A 68 mm mecanum wheel is closed by two hub halves; this is the motor-side half of the left-hand wheel. Datum: the axle and the joint plane.

- Ten rollers, 36 degrees apart, axes 28.75 mm from the axle at the joint plane, at 45 degrees to the axle. Seen square on the rim, with this half's face upward, they rise to the left.
- Rollers: 10.5 mm across, 22.5 long, on 2 x 27 mm steel pins already gripped by the other half.
- The other half has five spigots, 4.4 mm across and 1.2 high, 18 mm from the axle, each in line with the middle of every second roller, for 2.2 x 13 mm screws driven from this side.
- The drive's hexagon stub, 6.2 mm over flats, 9.5 long, enters from the face, 13.5 mm from the joint. It narrows 0.55 degrees a side toward its tip. Four crush beads, 0.1 mm high, stand on two opposite flats, and the first millimetre at its root is a fuller hexagon, 6.29 mm over flats.
- Load: 4.4 N at the rim; 0.055 N m.
- Stay inside 33 mm radius. 40,000 a year.

This half must drop over ten pins at once, so everything opens along the axle, which is also the mould's pull. No side cores are needed, in spite of the slanted rollers.

Ten lobes on a drum, 45.6 mm across, hold the pin ends. Each seat is a 2.1 mm slot, loose on the pin, with a funnel to find it. At the lobe's face the funnel is 0.2 mm wider on each side in line with the pin's middle, and 0.47 mm at most. Lobe faces stand 0.25 mm off the roller, and the seat's end leaves the pin 0.15 mm.

Five spokes, 2 mm thick, join the drum to a centre boss. Its twelve-point hole is 10 mm deep and drafted 0.55 degrees a side, to suit the drive's stub. Five cups fit over the spigots, which locate the halves. The screw heads seat 6.8 mm from the joint, below the spokes' face.

ABS is stiff enough at these loads and lets the stub's crush beads grip.

The model, in FreeCAD:

```python
"""Inner hub LH."""

import math

import FreeCAD as App
import Part
from FreeCAD import Vector

WHEEL_R = 34
HUB_FACE = 13.5  # a wheel's half width
FLATS = 6.2  # across the stub's flats
PUSH_PLAY = 0.08  # the hole is this much larger than the stub's flats: only the stub's beads and its root grip
STAR_CORNER = 0.7
DRAFT, FIT_DRAFT = 1, 0.55  # on free faces, and on both sides of a long fit
ROLLERS, ROLLER_ANGLE = 10, 45
ROLLER_AT = 28.75
CORE_L = 22.5
ROLLER_PIN_L = 27
ROLLER_PIN_END_PLAY = 0.15
SEAT_FREE = 2.1
FUNNEL_TOP, FUNNEL_FLARE = 7.8, 0.55  # lead-in of each seat
LOBE_FACE = CORE_L / 2 + 0.25  # along the roller
LOBE_FOOT = 5
LOBE_OUTLINE = [(26.6, 2.8), (31.2, 6.8), (30.8, 10.6), (27.4, 13.6)]  # radial, tangential: valley, crest, shoulder
SHARP = 0.002  # radius of the outline's inner corners at the lobes' foot
NOTCH_TOP, NOTCH_MID = 5.6, 7.4  # room beside a roller, at its end and its middle
FACET_IN, FACET_VALLEY, FACET_RIDGE, FACET_KEEL = (20.8, 10.8), (27.2, 9.1), (20.2, 18.2), (27.5, 14.4, 8.3)
CREST_R, CREST_END, CREST_BEVEL = 2.4, 14, 25  # the crest is bevelled from CREST_END on
CREST_VALLEY = [(-1.6, -3.5), (-1.9, -7.3)]  # from the roller's axis: radial, toward the wheel's middle
DRUM_R, DRUM_WALL = 22.8, 1.9
HUB_SCREWS = 5
HUB_SCREW_AT = 18
HUB_SCREW_D = 2.2
HUB_SCREW_SEAT = 6.8
HUB_SPIGOT_D = 4.4
HUB_SPIGOT = 1.2
HUB_CUP_D = 7.2
WEB_T = 2
SPOKE_Z, SPOKE_W, WINDOW_IN, WINDOW_OUT, RECESS_R = 9.5, 7.8, 8.8, 20.2, 21.4
CENTRE_BOSS_D, CENTRE_BOSS_L = 11, 10
X_AXIS, Z_AXIS = Vector(1, 0, 0), Vector(0, 0, 1)


def polar(r, angle):
    return r * math.cos(math.radians(angle)), r * math.sin(math.radians(angle))


def slope(angle):
    return math.tan(math.radians(angle))


def unit(v):
    return v * (1 / v.Length)


def line(a, b):
    return Part.LineSegment(a, b).toShape()


def arc(a, b, c):
    return Part.Arc(a, b, c).toShape()


def polygon(points):
    return Part.makePolygon(points + points[:1])


def around(shape, count):
    """Copies of a shape, evenly spaced about the axle."""
    return [shape.rotated(Vector(0, 0, 0), Z_AXIS, k * 360 / count) for k in range(count)]


def cored(d, depth):
    """The room of a core pin: d across at z = 0, narrowing with its draft down to that depth."""
    return Part.makeCone(d / 2 - depth * slope(FIT_DRAFT), d / 2, depth, Vector(0, 0, -depth))


def star(z, inset=0):
    """The twelve-point hole."""
    flat = (FLATS + PUSH_PLAY) / 2 - inset
    edges = []
    for k in range(12):
        turn = 30 * k
        centre = Vector(*polar((flat - STAR_CORNER) / math.cos(math.radians(30)), turn))
        before, after = [Vector(*polar(flat / math.cos(math.radians(15)), turn + a)) for a in (-15, 15)]
        corner = [centre + Vector(*polar(STAR_CORNER, turn + a)) for a in (-30, 0, 30)]
        edges += [line(before, corner[0]), arc(*corner), line(corner[2], after)]
    outline = Part.Wire(edges)
    outline.translate(Vector(0, 0, z))
    return outline


def on_roller(s, w):
    """Tangential and axial place of a point s along the first roller and w beside it."""
    along, up = polar(1, 90 - ROLLER_ANGLE)
    return s * along - w * up, s * up + w * along


def across_roller(s):
    """Square to the first roller, s along it: x radial, y toward the wheel's middle."""
    axis = App.Placement(Vector(ROLLER_AT, 0, 0), App.Rotation(X_AXIS, -ROLLER_ANGLE))
    return axis * App.Placement(Vector(0, 0, s), App.Rotation())


def pin_seat(width):
    """The round-ended slot in the first lobe that takes the pin's end along the axle, through a funnel, and traps it."""
    r, end = width / 2, ROLLER_PIN_L / 2 + ROLLER_PIN_END_PLAY
    far = on_roller(end, -r)[0]
    slot = Part.Wire([
        arc(Vector(-r, 0, 0), Vector(0, -r, 0), Vector(r, 0, 0)),
        line(Vector(r, 0, 0), Vector(r, 4, 0)),
        arc(Vector(r, 4, 0), Vector(0, 4 + r, 0), Vector(-r, 4, 0)),
        line(Vector(-r, 4, 0), Vector(-r, 0, 0)),
    ])
    seat = Part.Face(slot).extrude(Vector(0, 0, end - LOBE_FACE + 1))
    seat.Placement = across_roller(LOBE_FACE - 1)
    x = ROLLER_AT - width
    low, high = [far - (z - FUNNEL_TOP) * slope(DRAFT) for z in (0, HUB_FACE)]
    inside = polygon([Vector(x, 0, 0), Vector(x, low, 0), Vector(x, high, HUB_FACE), Vector(x, 0, HUB_FACE)])
    seat = seat.common(Part.Face(inside).extrude(Vector(2 * width, 0, 0)))
    sections = []
    for z, flare in ((FUNNEL_TOP, 0), (LOBE_FOOT, FUNNEL_FLARE)):
        half, y = r + flare, far + flare
        sections.append(polygon([
            Vector(ROLLER_AT - half, y - 4, z),
            Vector(ROLLER_AT + half, y - 4, z),
            Vector(ROLLER_AT + half, y, z),
            Vector(ROLLER_AT - half, y, z),
        ]))
    return seat.fuse(Part.makeLoft(sections, True, True)).removeSplitter()


def roller_notch(seat_width, reach=WHEEL_R + 2):
    """Room for the first roller under the rim: the lobe's face, the side wall and the pin's seat."""
    corners = [on_roller(LOBE_FACE, -NOTCH_MID), on_roller(LOBE_FACE, NOTCH_TOP), on_roller(-1, NOTCH_MID)]
    outline = polygon([Vector(DRUM_R - 5, y, z) for y, z in corners])
    notch = Part.Face(outline).extrude(Vector(reach - DRUM_R + 5, 0, 0))
    return notch.fuse(pin_seat(seat_width)).removeSplitter()


def lobe_facets():
    """The V that is cut out of the hub's face behind the first lobe."""
    inner = Vector(*FACET_IN, HUB_FACE)
    edges = [Vector(*FACET_VALLEY, HUB_FACE), Vector(*FACET_KEEL), Vector(*FACET_RIDGE, HUB_FACE)]
    return Part.makeLoft([polygon([inner + (p - inner) * 2.5 for p in edges]), Part.Vertex(inner)], True, True)


def lobe_crest():
    """What is taken off the first lobe to round it about the roller's axis, down to the valley, and to blunt its back."""
    sections = []
    for s, r in ((LOBE_FACE - 1, CREST_R), (CREST_END, CREST_R), (CREST_END + 4, CREST_R - 4 * slope(CREST_BEVEL))):
        crest = [Vector(*polar(r, -turn)) for turn in (0, 35, 65)]
        corners = [*CREST_VALLEY, (2 * CREST_R, CREST_VALLEY[1][1]), (2 * CREST_R, NOTCH_TOP), (r, NOTCH_TOP)]
        back = Part.makePolygon([crest[2]] + [Vector(*p) for p in corners] + [crest[0]])
        outline = Part.Wire([arc(*crest)] + back.Edges)
        outline.Placement = across_roller(s)
        sections.append(outline)
    return Part.makeLoft(sections, True, True)


def lobe_gap():
    """The room outside the first lobe's crest and up to the next lobe, widening with the draft toward the hub's face."""
    valley, tip, crest, shoulder = [Vector(*p) for p in LOBE_OUTLINE]
    curve = arc(tip, crest, shoulder).Curve
    centre, radius = curve.Center, curve.Radius
    pitch = App.Rotation(Z_AXIS, 360 / ROLLERS)
    next_valley, next_tip = pitch.multVec(valley), pitch.multVec(tip)
    # directions from the crest's centre, starting a little before the tip
    start = unit(App.Rotation(Z_AXIS, -25).multVec(tip - centre))
    end = unit(shoulder - centre)
    # directions into the lobes, square to their flanks
    back = unit(Z_AXIS.cross(next_valley - shoulder))
    front = unit(Z_AXIS.cross(next_tip - next_valley))
    top = HUB_FACE + 1
    sections = []
    for z, inset in ((LOBE_FOOT, SHARP), (top, (top - LOBE_FOOT) * slope(2 * DRAFT))):
        outer = [centre + u * (radius - inset) for u in (start, unit(start + end), end)]
        bend = [shoulder + u * inset for u in (end * -1, unit(back - end), back)]
        root = [next_valley + u * inset for u in (back, unit(back + front), front)]
        outside = Part.makePolygon([
            root[2],
            next_tip + (next_tip - next_valley) * 0.5 + front * inset,
            Vector(*polar(1.3 * WHEEL_R, 30)),
            centre + start * (radius - inset + 10),
            outer[0],
        ])
        outline = Part.Wire([arc(*outer), arc(*bend), line(bend[2], root[0]), arc(*root)] + outside.Edges)
        outline.translate(Vector(0, 0, z))
        sections.append(outline)
    return Part.makeLoft(sections, True, True)


def rim(seat_width):
    """The drum and its ten lobes, for a right-hand wheel."""
    part = Part.makeCylinder(WHEEL_R, HUB_FACE - LOBE_FOOT, Vector(0, 0, LOBE_FOOT))
    for room in (lobe_gap(), lobe_crest(), lobe_facets(), roller_notch(seat_width)):
        part = part.cut(around(room, ROLLERS))
    return part.fuse(Part.makeCone(DRUM_R - 0.2, DRUM_R, HUB_FACE - 1.5))


def spoke_windows():
    """The openings between the spokes."""
    under = SPOKE_Z - WEB_T
    base = Vector(0, 0, under)
    ring = Part.makeCylinder(WINDOW_OUT, WEB_T, base).cut(Part.makeCylinder(WINDOW_IN, WEB_T, base))
    wide = (SPOKE_W + 1) / 2
    narrow = wide - DRUM_R / slope(84)
    outline = polygon([
        Vector(0, -narrow, under),
        Vector(DRUM_R, -wide, under),
        Vector(DRUM_R, wide, under),
        Vector(0, narrow, under),
    ])
    spoke = Part.Face(outline).extrude(Vector(0, 0, WEB_T))
    windows = ring.cut(around(spoke, HUB_SCREWS)).Solids
    return [w.makeFillet(0.8, [e for e in w.Edges if e.BoundBox.ZLength > WEB_T / 2]) for w in windows]


def inner_hub():
    under = SPOKE_Z - WEB_T
    hub = rim(SEAT_FREE)
    hub = hub.cut([
        Part.makeCone(DRUM_R - DRUM_WALL, DRUM_R - DRUM_WALL - 0.2, under),
        Part.makeCone(RECESS_R - 0.7, RECESS_R, HUB_FACE - SPOKE_Z, Vector(0, 0, SPOKE_Z)),
    ])
    hub = hub.cut(spoke_windows())

    boss_r, boss_foot = CENTRE_BOSS_D / 2, HUB_FACE - CENTRE_BOSS_L
    up, down = HUB_FACE - under, under - boss_foot
    hub = hub.fuse(Part.makeCone(boss_r, boss_r - up * slope(DRAFT), up, Vector(0, 0, under)))
    hub = hub.fuse(Part.makeCone(boss_r - down * slope(DRAFT), boss_r, down, Vector(0, 0, boss_foot)))
    hole = [star(HUB_FACE - depth, depth * slope(FIT_DRAFT)) for depth in (0, CENTRE_BOSS_L)]
    hub = hub.cut(Part.makeLoft(hole, True, True))

    at = Vector(HUB_SCREW_AT, 0, 0)
    cup = Part.makeCone(HUB_CUP_D / 2 - 0.1, HUB_CUP_D / 2, under, at)
    hub = hub.fuse(around(cup, HUB_SCREWS)).removeSplitter()
    spigot = Part.makeCylinder(HUB_SPIGOT_D / 2 + 0.1, HUB_SPIGOT + 0.2, at)
    shank = cored(HUB_SCREW_D + 0.4, HUB_SCREW_SEAT).rotated(Vector(0, 0, 0), X_AXIS, 180).translated(at)
    head = cored(2 * HUB_SCREW_D + 0.2, SPOKE_Z - HUB_SCREW_SEAT).translated(at + Vector(0, 0, SPOKE_Z))
    for room in (spigot, shank, head):
        hub = hub.cut(around(room, HUB_SCREWS))
    return hub.removeSplitter()


result = inner_hub().mirror(Vector(0, 0, 0), Vector(0, 1, 0))
Part.show(result)
```
